- Job: close the spare hose port of a firefighting robot's water cannon. It can come out when a second hose is wanted.
- Port: M74 x 1.5 inside thread, 20 mm deep.
- A rubber gasket lies on the port's face, 84 mm outside and 71.8 mm inside, squeezed to 1.2 mm. The plug must press it evenly.
- Pressure: 8 bar from within.
- Crews remove it with an ordinary open spanner, with wet gloves on.
- An M5 x 8 button screw sits in the plug's outer face, 30 mm from its axis.
- Rain, spray and dirt outdoors.
- Quantity: 100 a year.

Eight bar on a 74 mm circle pushes with 3.4 kN. Some 13 mm of M74 x 1.5 thread has about 1,500 mm² in shear, so the stress is near 2 MPa, and 6061-T6 is ample. The plug is turned from solid bar and anodised.

Its threaded part reaches 16 mm below the gasket's outer face, which leaves the port's bottom free. A relief behind the thread lets the 82 mm flange come down flat on the gasket. The flange is 5 mm thick.

A 28 mm square stands 12 mm above it, milled from a 38 mm round that trims its corners. It gives an open spanner four flats. Its top has a shallow recess, 16 mm square, and the flange has an M5 hole 10 mm deep.

The body is left solid, which weighs more than the pressure demands but saves a boring cut.

The part in OpenSCAD (millimetres):

```openscad
// Inlet plug.

$fn = 180;
eps = 0.01;

PITCH = 0.8; // M5
PORT_D = 74;

PLUG_SQUARE = 28;
PLUG_FLANGE = 5;
PLUG_H = 17;
PLUG_FLANGE_R = 41;
PLUG_HEAD_R = 19;
PLUG_PORT = 16;
PLUG_HOLE = [-30, 0];
PLUG_RECESS = 16;
PLUG_RECESS_R = 2.5;
PLUG_RECESS_DEEP = 1;

// A blind tapped hole that goes down from z = 0, with its core and drill tip.
module blind_hole(d, depth, pitch) {
    r = d / 2;
    core = r - pitch / 2;
    core_depth = depth + 2 * pitch;
    rotate_extrude()
        polygon([
            [0, eps], [r, eps], [r, -depth], [core, -depth],
            [core, -core_depth], [0, -core_depth - core * tan(31)]
        ]);
}

// A port thread that runs from its tip to a shoulder at z = 0, with its relief, and the flange.
module port_and_flange() {
    r = PORT_D / 2;
    rotate_extrude()
        polygon([
            [0, -PLUG_PORT],
            [r - 1.2, -PLUG_PORT], [r, -PLUG_PORT + 1.2],
            [r, -3], [r - 1.2, -3], [r - 1.2, 0],
            [PLUG_FLANGE_R - 0.5, 0], [PLUG_FLANGE_R, 0.5],
            [PLUG_FLANGE_R, PLUG_FLANGE - 1.5], [PLUG_FLANGE_R - 1.5, PLUG_FLANGE],
            [0, PLUG_FLANGE]
        ]);
}

// The square for the wrench, with its corners turned round.
module head() {
    intersection() {
        rotate_extrude()
            polygon([
                [0, PLUG_FLANGE - 1], [PLUG_HEAD_R, PLUG_FLANGE - 1],
                [PLUG_HEAD_R, PLUG_H - 1], [PLUG_HEAD_R - 1, PLUG_H],
                [0, PLUG_H]
            ]);
        translate([-PLUG_SQUARE / 2, -PLUG_SQUARE / 2, 0])
            cube([PLUG_SQUARE, PLUG_SQUARE, PLUG_H + 1]);
    }
}

module recess() {
    translate([0, 0, PLUG_H - PLUG_RECESS_DEEP])
        linear_extrude(PLUG_RECESS_DEEP + eps)
            offset(r = PLUG_RECESS_R)
                square(PLUG_RECESS - 2 * PLUG_RECESS_R, center = true);
}

difference() {
    union() {
        port_and_flange();
        head();
    }
    recess();
    translate([PLUG_HOLE[0], PLUG_HOLE[1], PLUG_FLANGE])
        blind_hole(5, 10, PITCH);
}
```
